In a drone's seed spreader, a servo on the floor plate turns a gate that hangs from a second plate above. Four spacers join the plates and keep the gears in mesh.

- The plates stand 11 mm apart, face to face. The floor is 3 mm plastic and the upper plate 1.5 mm stainless steel.
- Both have 6 mm holes on a 132 mm circle. An M4 screw passes through each pair, and also clamps a flange that lies directly on the steel plate. Its button head, 7.6 across, bears on the underside of the floor.
- The gears have module 1.5 and centres 81 mm apart. Sideways slip between the plates changes that distance.
- At peak torque the teeth push with 50 N.
- A felt ring reaches to 8 mm from each spacer's axis.
- Fertiliser dust may get in during service. 1,200 spacers are needed a year.

Plain tubes would set the height but leave the plates free to slip by the screws' clearance, and the mesh would slip with them. So each spacer has a spigot at both ends that fits the plates' holes.

The spigots are 5.9 in 6 mm holes, so each joint can move only 0.05 to a side. Both are turned in one chucking, which keeps them in line. They are 1.3 long, less than the steel plate's 1.5, so the flange above clamps the plate and not the spigot.

The body is 9 across and 11 long. That gives a shoulder about 1.5 wide on the plastic floor and stays 3.5 clear of the felt. The 4.2 bore passes the M4 screw. Anodised 6061 is stiff under the clamp load and resists fertiliser.

The spigot's 6 mm hole leaves the screw's head a ring of plastic only 0.8 wide, or 17 mm². At 500 N of clamp that is 29 MPa, under which the floor would creep and the screw slacken. So an M4 washer, 9 across and 0.8 thick, goes under each head; it brings the pressure down to 14 MPa, the same as under the spacer's shoulder. With it, the M4 x 25 screw still reaches 4.7 into the tapped post above the flange.

The part in build123d (millimetres):

```python
"""Throat spacer. Its screw's head needs a 9 mm washer, as the spigot's hole in the floor is nearly as wide as the head."""

from build123d import *

THROAT_LIFT = 11
THROAT_SPACER_D, THROAT_SPIGOT, THROAT_SPIGOT_L, THROAT_PLAY = 9, 6, 1.3, 0.1  # THROAT_SPIGOT is the plates' hole, THROAT_PLAY the spigot's play in it, on the diameter


def section(points, plane=Plane.XZ):
    with BuildSketch(plane) as sketch:
        Polygon(*points, align=None)
    return sketch.sketch


THROAT_SPIGOT_R = (THROAT_SPIGOT - THROAT_PLAY) / 2
THROAT_SPACER_PROFILE = [(2.1, -THROAT_SPIGOT_L), (THROAT_SPIGOT_R, -THROAT_SPIGOT_L), (THROAT_SPIGOT_R, 0), (THROAT_SPACER_D / 2, 0), (THROAT_SPACER_D / 2, THROAT_LIFT), (THROAT_SPIGOT_R, THROAT_LIFT),
                         (THROAT_SPIGOT_R, THROAT_LIFT + THROAT_SPIGOT_L), (2.1, THROAT_LIFT + THROAT_SPIGOT_L)]

with BuildPart() as part:
    revolve(section(THROAT_SPACER_PROFILE), Axis.Z)

result = part.part
```
